A sliding release knob on a CD player has to be pushed back outward after each use, by a spring on a fixed upright post, 3.2 mm thick and 3.3 mm long. The post hangs from a ceiling; the knob's tab lies 0.2 to 1.6 mm below this, and the fixed seat runs the post's whole length. The knob's tab and a fixed seat face each other, each 2.5 mm to one side of a line through the post's axis, and both can be reached 5 mm along that line from it; the tab then moves 2.1 mm toward the seat. At rest the knob needs at least 2.5 N, so that it doesn't rattle free in a bag, and at full stroke the finger should feel no more than 6 N; the yearly need is 200,000.

The post suggests a torsion spring with two parallel legs, one on the tab and one on the seat. A compression spring would need a guide of its own.

I choose 0.6 mm stainless 301 spring wire, which needs no plating. The coil has 3.5 turns of 4.4 mm mean diameter. Its 3.8 mm bore leaves 0.3 mm round the post, and its height of about 2.9 mm fits the post's length.

The rate is EI / L ≈ 1209 / 52 = 23 N·mm/rad. Preloaded by 40°, it presses with 16 / 5 ≈ 3.2 N at rest. The 2.1 mm stroke adds 0.42 rad, which makes 5.2 N, inside the 6 N limit. The forces on the two legs lie in one line, so the coil's far side has a lever of 5 + 2.2 = 7.2 mm. Stress there reaches 5.2 × 7.2 / 0.0212 ≈ 1770 MPa, near 90% of this hard wire's strength of about 2000 MPa, so a spring fresh from winding would take a set and lose preload. It must be wound with its legs more than 40° apart, then pressed once to 30° past parallel, a little past full stroke, so that 40° remain.

The force grows with the fourth power of the wire's thickness: 0.5 mm wire would give only 1.6 N at rest. Each leg is 5.8 mm long, 0.8 mm past its contact, so it can't slip off as it tilts.

CAD program (OpenSCAD, mm):

```openscad
/*
Latch spring, drawn as fitted, with its legs held parallel; free, their tips spread and the legs stand 40° apart.

The origin is the player's: the post's axis is at x = 59.7, y = 7.2, its ceiling at z = 16.2, and the legs run toward -y.
*/

$fn = 96;

PEG_Y = 7.2;
LATCH_POST_X = 59.7;
LATCH_LEVER = 5;
LATCH_WIRE = 0.6;
LATCH_COIL_R = 2.2;
LATCH_LEG_Z = 15.7;
LATCH_PITCH = 0.65;
LATCH_HALF_TURNS = 7;

d = LATCH_WIRE;
wire_fn = 48;

module leg() {
    rotate([90, 0, 0])
        cylinder(h = LATCH_LEVER + 0.8, d = d, $fn = wire_fn);
}

// Half a turn, tilted about y so that it falls by half the pitch from +x to -x.
module half_turn() {
    drop = LATCH_PITCH / 2;
    rotate([0, -atan2(drop, 2 * LATCH_COIL_R), 0])
        rotate_extrude(angle = 180)
            translate([norm([2 * LATCH_COIL_R, drop]) / 2, 0])
                circle(d = d, $fn = wire_fn);
}

// The coil goes down half a turn at a time.
module latch_spring() {
    translate([LATCH_COIL_R, 0, 0])
        leg();
    for (i = [1 : LATCH_HALF_TURNS])
        translate([0, 0, -(i - 0.5) * LATCH_PITCH / 2])
            rotate([0, 0, 180 * (i - 1)])
                half_turn();
    translate([(LATCH_HALF_TURNS % 2 == 0 ? 1 : -1) * LATCH_COIL_R, 0, -LATCH_HALF_TURNS * LATCH_PITCH / 2])
        leg();
}

translate([LATCH_POST_X, PEG_Y, LATCH_LEG_Z])
    latch_spring();
```
